- Closes an unused accessory port in the outer side of a breaker, so that dust and fingers stay out.
- The port is an oblong pocket with round ends, 14.5 x 7 and 1 deep.
- In the pocket's floor, 5 from its centre along the long axis, is a 2 mm hole through 0.9 of plastic. Behind it 2 mm are free. Mostly in the other half of the floor is a curved slot, 2.6 wide and about 8 long, through which an accessory's coupler reaches the trip lever; this is the opening to be covered.
- Another device stands flush against this side, so nothing may protrude.
- It is pushed in by hand or machine from outside, with no access behind, and a fitter prises it out when he adds an accessory.
- Indoor use, -5 to 40 °C ambient, beside warm parts.
- Needed: 2,000,000 a year.

With access from outside only, the plug has to hold itself, and a soft part can do that without a close tolerance. I mould it in thermoplastic elastomer.

The disc is 14.8 x 7.3, which is 0.15 a side larger than the pocket, so its edge is squeezed and closes the gap. It is 0.8 thick in a pocket 1 deep and stays 0.2 below the side face, clear of the neighbour.

Squeeze alone could let it creep out. A 2 mm stud therefore passes through the floor and ends in a 2.7 mm barb, which springs out behind the 0.9 of plastic. The barb tapers to 1.4 over 1 mm, so it finds the hole and fits the 2 mm of room. In the mould the soft barb strips out of the core, so no slide is needed.

The model, in FreeCAD:

```python
"""Port plug."""

import FreeCAD as App
import Part
from FreeCAD import Vector

PITCH = 18
HALF = PITCH / 2
FLOOR = 7.1  # inner face of the side walls
PORT_SIZE = (14.5, 7)
PORT_DEPTH = 1
STUD, STUD_D = Vector(5, 0, 0), 2  # of the port's plug


def slot(length, width):
    r = width / 2
    x = length / 2 - r
    return Part.Face(Part.Wire([
        Part.LineSegment(Vector(-x, -r, 0), Vector(x, -r, 0)).toShape(),
        Part.Arc(Vector(x, -r, 0), Vector(x + r, 0, 0), Vector(x, r, 0)).toShape(),
        Part.LineSegment(Vector(x, r, 0), Vector(-x, r, 0)).toShape(),
        Part.Arc(Vector(-x, r, 0), Vector(-x - r, 0, 0), Vector(-x, -r, 0)).toShape(),
    ]))


floor = HALF - PORT_DEPTH - FLOOR
plug = slot(*[size + 0.3 for size in PORT_SIZE]).extrude(Vector(0, 0, 0.8))  # squeezed into the port

# its barb springs out behind the port's floor
stud = Part.makeCylinder(STUD_D / 2, floor, STUD - Vector(0, 0, floor))
barb = Part.makeCone(STUD_D / 2 - 0.3, STUD_D / 2 + 0.35, 1, STUD - Vector(0, 0, floor + 1))
plug = plug.multiFuse([stud, barb]).removeSplitter()

result = plug
Part.show(result)
```
